In a nano servo this gear makes the last step before the output, so it carries the heaviest tooth load of any idler: 42 N on its driving teeth at stall, and 0.07 N m in all, at up to 230 rpm. It turns on a greased, fixed 1.5 mm steel pin. From z = 0 at the underside of its input toothing, a gear below ends at −0.05 and the case's ceiling is at 6.40. Both neighbours are filled nylon, module 0.3, and share one axis 6.0 mm away: an 11-tooth pinion (25°) from −0.35 to 1.95, reduced 2.73 times, and a 28-tooth output wheel (20°) from 2.00 to 6.25, reduced 2.55 times. Free radius is 4.7 mm, falling to 2.28 mm above z = 3.1. Make 100,000 a year.

The ratios give 30 teeth on the wheel and 11 on the pinion. Unfilled plastic would have no reserve at 42 N, so I mould the gear in PBT with 30% glass, which also differs from the nylon it runs against.

The pinion gets all the length there is: it starts on the wheel at z = 1.75 and ends at 6.35, 0.05 mm under the ceiling. So it covers the output wheel's full 4.25 mm face. Its tip radius of 2.06 mm clears the narrow upper room. A profile shift of 0.35 and full round roots strengthen the teeth and leave about 0.6 mm of plastic round the 1.53 mm bore.

The wheel carries only about 16 N at its pitch circle, so 1.75 mm of face is enough, and it stops 0.25 mm short of the output wheel. Three gates in a ring, sunk into the underside, keep the filling symmetrical and the stubs out of the way.

The model, in FreeCAD:

```python
"""Gear 4."""

import FreeCAD as App
import Part
from FreeCAD import Vector
from math import acos, copysign, cos, degrees, pi, radians, sin, tan


def step(point, distance, angle):
    """The point that lies at this distance and angle from another."""
    return point + Vector(distance * cos(radians(angle)), distance * sin(radians(angle)), 0)


FINE_LEAD_IN = 0.15
CEILING_Z = 22.3


def involute(angle):
    return tan(angle) - angle


class Stage:
    def __init__(self, module, angle, pinion, wheel, centres, shift, backlash,
                 pinion_foot_r, pinion_tip_r, wheel_foot_r, wheel_tip_r, z, face):
        self.module = module
        self.angle = angle  # pressure angle
        self.pinion = pinion
        self.wheel = wheel
        self.centres = centres
        self.shift = shift  # of the pinion; the wheel takes what the centres leave
        self.backlash = backlash
        self.pinion_foot_r = pinion_foot_r  # where the flank runs into the round root
        self.pinion_tip_r = pinion_tip_r
        self.wheel_foot_r = wheel_foot_r
        self.wheel_tip_r = wheel_tip_r
        self.z = z  # underside of the wheel
        self.face = face

    @property
    def wheel_shift(self):
        count, alpha = self.pinion + self.wheel, radians(self.angle)
        working = acos(self.module * count * cos(alpha) / (2 * self.centres))
        return count * (involute(working) - involute(alpha)) / (2 * tan(alpha)) - self.shift


STAGES = [
    Stage(0.2, 25, 9, 22, 3.1, 0.45, 0.03, 0.8, 1.16, 2.01, 2.34, 12.65, 0.6),  # motor pinion to gear 1
    Stage(0.2, 25, 10, 44, 5.4, 0.4, 0.03, 0.89, 1.25, 4.18, 4.55, 13.55, 0.8),  # gear 1 to gear 2
    Stage(0.3, 25, 11, 30, 6, 0.3, 0.03, 1.51, 2.02, 4.1, 4.53, 14.65, 0.9),  # gear 2 to gear 3
    Stage(0.3, 25, 11, 30, 6, 0.15, 0.02, 1.5, 2, 4.1, 4.54, 15.9, 1.75),  # gear 3 to gear 4
    Stage(0.3, 20, 11, 28, 6, 0.35, 0.02, 1.55, 2.06, 4.02, 4.52, 17.9, 4.25),  # gear 4 to output gear
]
END_PLAY = 0.05
BORE_PLAY = 0.03
GATE_RADII = (1.3, 2.6, 2.8, 2.8, 3.2)
GATE_SEAT_D = 0.8
GATE_SEAT_H = 0.15
GATE_COUNTS = (3, 3, 3, 3, 1)  # gears 1 to 4, then the output gear
PIN_D = 1.5
POST_Z = 14.75
GEAR_TOPS = [z - END_PLAY for z in (POST_Z, STAGES[3].z, STAGES[4].z, CEILING_Z)]  # gears 1 to 4, under what keeps them down


def teeth(stage, driver, z=0):
    """Involute outline of a stage's pinion (driver) or wheel, with a tooth on +x and full round roots, tangent to the flanks."""
    m, alpha = stage.module, radians(stage.angle)
    count, shift = (stage.pinion, stage.shift) if driver else (stage.wheel, stage.wheel_shift)
    foot_r, top_r = (stage.pinion_foot_r, stage.pinion_tip_r) if driver else (stage.wheel_foot_r, stage.wheel_tip_r)
    base_r, thickness = m * count / 2 * cos(alpha), m * (pi / 2 + 2 * shift * tan(alpha)) - stage.backlash / 2

    def pressure(r):
        return acos(min(base_r / r, 1))

    def half_angle(r):
        return degrees(thickness / (m * count) + involute(alpha) - involute(pressure(r)))

    def spline(points):
        curve = Part.BSplineCurve()
        curve.interpolate(points)
        return curve.toShape()

    half_gap = radians(180 / count - half_angle(foot_r))
    root_r = foot_r * (cos(pressure(foot_r)) - sin(half_gap)) / cos(pressure(foot_r) + half_gap)
    radii = [foot_r + (top_r - foot_r) * (k / 6) ** 1.5 for k in range(7)]
    centre = Vector(0, 0, z)
    edges = []
    for middle in (k * 360 / count for k in range(count)):
        rising = [step(centre, r, middle - half_angle(r)) for r in radii]
        falling = [step(centre, r, middle + half_angle(r)) for r in reversed(radii)]
        root = step(centre, root_r, middle + 180 / count)
        next_foot = step(centre, foot_r, middle + 360 / count - half_angle(foot_r))
        edges += [
            spline(rising),
            Part.Arc(rising[-1], step(centre, top_r, middle), falling[0]).toShape(),
            spline(falling),
            Part.Arc(falling[-1], root, next_foot).toShape(),
        ]
    return Part.Face(Part.Wire(edges))


def seat(centre, diameter, mouth_z, end_z, lead_in=FINE_LEAD_IN):
    """A plain bore with a lead-in at its mouth."""
    mouth = Vector(*centre, mouth_z)
    inward = Vector(0, 0, copysign(1, end_z - mouth_z))
    bore = Part.makeCylinder(diameter / 2, abs(end_z - mouth_z), mouth, inward)
    return bore.fuse(Part.makeCone(diameter / 2 + lead_in, diameter / 2, lead_in, mouth, inward))


def gate_places(number):
    count = GATE_COUNTS[number - 1]
    return [step(Vector(0, 0, 0), GATE_RADII[number - 1], k * 360 / count) for k in range(count)]


def gate_seats(number):
    return [
        Part.makeCone(GATE_SEAT_D / 2 + GATE_SEAT_H / 3, GATE_SEAT_D / 2, GATE_SEAT_H, place)
        for place in gate_places(number)
    ]


number = 4
shaft_d = PIN_D

driven, driving = STAGES[number - 1], STAGES[number]
height = GEAR_TOPS[number - 1] - driven.z
wheel = teeth(driven, driver=False).extrude(Vector(0, 0, driven.face))
pinion = teeth(driving, driver=True, z=driven.face).extrude(Vector(0, 0, height - driven.face))
gear = wheel.fuse(pinion).removeSplitter()
gear = gear.cut(seat((0, 0), shaft_d + BORE_PLAY, 0, height))
for gate_seat in gate_seats(number):
    gear = gear.cut(gate_seat)

result = gear
Part.show(result)
```
